- Covers a folded sheet-metal box of motor electronics, 292 mm wide and 296 mm long outside, on a mobile robot's deck.
- Measured from the box's centre, its rim offers ten pilot holes for 3.5 mm tapping screws: at x 0 and ±134 with y ±136.5, and at x ±134 with y ±45.
- A 0.38 kg voltage converter rides on top. Its two feet take M5 x 8 screws at x -43 and 63, y -75, and it must come off without the box being opened.
- Dust, knocks and bare hands.
- 25 needed each year.

The lid has to close the rim and hold a light converter, and both work on a flat sheet. I cut it from 2 mm 5052 to the box's outline, 292 x 296 mm, with 2 mm corner radii. A folded skirt would stiffen it, but ten screws already hold it every 134 mm or less.

The screw holes are 4 mm for 3.5 mm screws, so all ten line up on a folded box. Two 6.4 mm holes take pressed-in M5 nuts. The converter is then screwed on from above, and nobody needs to reach inside.

The sheet is too large to tumble, so its edges are broken on both faces before powder coating.

CAD program (OpenSCAD, mm):

```openscad
// Electronics lid.

$fn = 96;

SIDES = [1, -1];
SHEET = 2;
LIP = 18;
EBOX = [292, 296];
CORNER_R = 2;
CLEAT_Y = [45, -45];
LID_SCREW_IN = 12;
LID_SCREW_D = 4;
CONVERTER_AT = [10, -75];
CONVERTER_SCREWS = 106;
CONVERTER_SCREW_D = 6.4;

LID_SCREW_X = EBOX[0] / 2 - LID_SCREW_IN;
LID_SCREW_Y = (EBOX[1] - LIP - 5) / 2;

EBOX_LIP_SCREWS = [for (x = [LID_SCREW_X, 0, -LID_SCREW_X], j = SIDES) [x, j * LID_SCREW_Y]];
EBOX_CLEAT_SCREWS = [for (s = SIDES, y = CLEAT_Y) [s * LID_SCREW_X, y]];
EBOX_LID_SCREWS = concat(EBOX_LIP_SCREWS, EBOX_CLEAT_SCREWS);

module rounded_rectangle(size, r) {
    offset(r = r)
        square([size[0] - 2 * r, size[1] - 2 * r], center = true);
}

// Plain holes through sheet.
module holes(points, d) {
    for (p = points)
        translate(p)
            circle(d = d);
}

linear_extrude(height = SHEET)
    difference() {
        rounded_rectangle(EBOX, CORNER_R);
        holes(EBOX_LID_SCREWS, LID_SCREW_D);
        holes([for (s = SIDES) CONVERTER_AT + [s * CONVERTER_SCREWS / 2, 0]], CONVERTER_SCREW_D);
    }
```
